A wheelchair's right seat frame is a 6 mm plate with bare edges. This part covers it along the seat and up the armrest post, where hands, clothes and legs touch.

Datum: front cover screw; x forward, z up.
- The plate's outer face has M4 threads at (0, 0) and (−288, 2).
- Its lower beam reaches up to z 13. Its post, 68 mm wide, leans forward by 6.5° and rises to z 277.
- The cover goes on from above, along the post.
- A separate armrest cap begins at z 241.6.
- Behind the post, the armrest's sleeve ends at x −73.8; its spigot reaches on to x −65, inside the cover.
- Under the cover, two seat bars run inboard from the plate, with their tops at z −14.
- Inboard, the seat pan's edge is 49 mm from the plate's inner face; at the front, a trim across the seat ends 41.3 mm from it. Outboard, the edge of the wheel's fender is 13 mm from its outer face, and the seat tilts past it.
- It carries no armrest load, only knocks and leaning legs.
- Painted to match the seat. 60 a year.

Sixty a year of a deep, hollow shape would not repay an injection mould, so it is printed in PA12 and painted. Printing also allows closed sides and inner pads without draft.

The body is 55 mm wide and starts 41 mm inboard of the plate, 8 mm clear of the seat pan and 0.3 mm clear of the front trim. Outboard it stands 8 mm beyond the plate, 5 mm clear of the fender. Its floor rests on the seat bars. Edges are rounded with 8 mm, because arms and legs slide along them. The wall is 3 mm: enough for knocks, since the plate bears the real loads.

To slide down the post, the shell is open at the top, at z 241, and has a slot 7 mm wide underneath, half a millimetre wider than the plate on each side. Behind the post it is open at x −73, where the armrest's spigot enters. The loose powder leaves by the same openings.

Two pads, 11 mm across, reach in to the plate's outer face at the M4 threads. The screws pull on solid pads and not on a hollow wall, and their heads are countersunk flush.

The part in FreeCAD (millimetres):

```python
"""Seat side right. Sill and armrest post.

x is forward, y up and z outward from the chair's middle plane; the brief's datum, the front cover screw, is at (503, 517).
The cheek is the seat frame's plate.
"""

import math
import FreeCAD as App
import Part
from FreeCAD import Vector

CLEAR = {3: 3.4, 4: 4.5, 5: 5.5, 6: 6.6, 8: 9}
ARMREST_Y, ARMREST_W, SHELL_T, SHELL_R = 245, 55, 3, 8
SILL_FOOT, SILL_TOP, SILL_END, LID_FOOT = 503, 538, 182, 758
LID_END = 430
ARMREST = [(SILL_END, SILL_FOOT, 12), (518, SILL_FOOT, 12), (554, 818, 14), (16, 806, 12), (23, 726, 12), (450, 728, 16), (429, SILL_TOP, 10), (SILL_END, SILL_TOP, 12)]
SHELL_SCREWS = [(503, 517), (215, 519)]
CHEEK_Y = 231
CHEEK_T = 6


def outline(corners):
    """A face through corners (x, y); a third number rounds the corner."""
    points, edges, ends = [Vector(c[0], c[1], 0) for c in corners], [], []
    for k, here in enumerate(points):
        size = corners[k][2]
        back = (points[k - 1] - here).normalize()
        ahead = (points[(k + 1) % len(points)] - here).normalize()
        half = math.acos(max(-1, min(1, back.dot(ahead)))) / 2
        reach = size / math.tan(half)
        middle = here + (back + ahead).normalize() * (size / math.sin(half) - size)
        ends.append((here + back * reach, middle, here + ahead * reach))
    for k, (start, middle, end) in enumerate(ends):
        edges.append(Part.Arc(start, middle, end).toShape())
        edges.append(Part.LineSegment(end, ends[(k + 1) % len(ends)][0]).toShape())
    return Part.Face(Part.Wire(edges))


def shifted(corners, by):
    """The corners of a parallel line, to the left of the way that they run; rounded corners keep their centres."""
    points, out = [Vector(c[0], c[1], 0) for c in corners], []
    for k, here in enumerate(points):
        before = (here - points[k - 1]).normalize()
        after = (points[(k + 1) % len(points)] - here).normalize()
        moved = here + Vector(0, 0, 1).cross(before + after) * (by / (1 + before.dot(after)))
        size = corners[k][2] - math.copysign(1, before.cross(after).z) * by
        out.append((moved.x, moved.y, size))
    return out


def box(x0, y0, x1, y1, start, end):
    return Part.makeBox(x1 - x0, y1 - y0, end - start, Vector(x0, y0, start))


def rod(diameter, start, end, place):
    return Part.makeCylinder(diameter / 2, end - start, Vector(place[0], place[1], start))


def countersink(size, place, top):
    depth = 0.62 * size
    return Part.makeCone(size / 2, 1.12 * size, depth, Vector(place[0], place[1], top - depth))


ARMREST_IN = ARMREST_Y - ARMREST_W


def armrest_body(inset=0):
    face = outline(shifted(ARMREST, inset))
    face.translate(Vector(0, 0, ARMREST_IN + inset))
    body = face.extrude(Vector(0, 0, ARMREST_W - 2 * inset))
    middle = (ARMREST_IN + ARMREST_Y) / 2
    rims = [e for e in body.Edges if abs(e.CenterOfMass.z - middle) > 1]
    return body.makeFillet(SHELL_R - inset, rims)


shell = armrest_body().common(box(0, 400, 600, LID_FOOT, 0, ARMREST_Y + 1))
shell = shell.cut(box(0, 600, LID_END, 900, 0, ARMREST_Y))
shell = shell.cut(armrest_body(SHELL_T))
shell = shell.cut(box(0, 400, 513, SILL_TOP - 6, CHEEK_Y - 0.5, CHEEK_Y + CHEEK_T + 0.5))  # the cheek passes

# Pads that reach the seat cheek, each with a countersunk hole.
for place in SHELL_SCREWS:
    shell = shell.fuse(rod(11, CHEEK_Y + CHEEK_T, ARMREST_Y - 1, place)).removeSplitter()
for place in SHELL_SCREWS:
    shell = shell.cut(rod(CLEAR[4], CHEEK_Y, ARMREST_Y, place))
    shell = shell.cut(countersink(4, place, ARMREST_Y))

result = shell
Part.show(result)
```
